Carries a phone's ball head inside a ring lamp, standing on the ring's inner wall.

- Lower joint, from the seat on the wall: a 1/4-20 UNC nut lies 3 to 8.6 mm behind it. The seat is a flat 14 mm wide.
- Upper joint: the head's base, 26 mm across, has a 1/4-20 thread right through its 9 mm. A moving part slides across the far end of that thread, so nothing may stick out there.
- The head's locking knob sweeps to 2.5 mm below the base. Fingers need at least 15 mm between there and the seat.
- Load: 0.4 N m bending, from head and phone with the lamp lying flat.
- Visible, handled, indoors.
- 100,000 a year.

The two threads and their shoulders have to be in line, so I turn the post from one bar of free-cutting steel and nickel plate it.

The body is 21 mm high, which leaves 18.5 mm under the knob's sweep for fingers. Its ends are 12 mm across, to fit the 14 mm flat and give each joint a broad shoulder. Between them it necks to 10 mm.

The lower stud is 10.5 mm long, so it passes right through the nut and 1.9 mm beyond. The upper one is 8.5 mm, ending 0.5 mm short of the sliding part.

Each stud has a relief of 4.7 mm diameter and 2 mm length at its root, so that the shoulders seat fully. That is the weakest section: 400 N mm / 10.2 mm³ = 39 MPa, which is low for this steel.

The model, in OpenSCAD:

```openscad
// Post.

$fn = 96;

UNC = 6.35;
UNC_RELIEF = 4.7;
RELIEF_W = 2;
POST_H = 21;
POST_D = 12;
POST_NECK = 10;
POST_STUDS = [10.5, 8.5];

// Half section of a 1/4-20 stud with its relief, from a shoulder at z to its tip.
function stud(z, length) =
    let (way = sign(length))
    [
        [UNC_RELIEF / 2, z],
        [UNC_RELIEF / 2, z + way * RELIEF_W],
        [UNC / 2, z + way * RELIEF_W],
        [UNC / 2, z + length - way * 0.8],
        [UNC / 2 - 0.8, z + length],
        [0, z + length]
    ];

function reversed(points) = [for (i = [len(points) - 1 : -1 : 0]) points[i]];

POST_BODY = [
    [POST_D / 2, 0],
    [POST_D / 2, 5],
    [POST_NECK / 2, POST_H - 5.5],
    [POST_D / 2, POST_H - 3],
    [POST_D / 2, POST_H]
];

module post() {
    rotate_extrude()
        polygon(concat(
            reversed(stud(0, -POST_STUDS[0])),
            POST_BODY,
            stud(POST_H, POST_STUDS[1])
        ));
}

post();
```
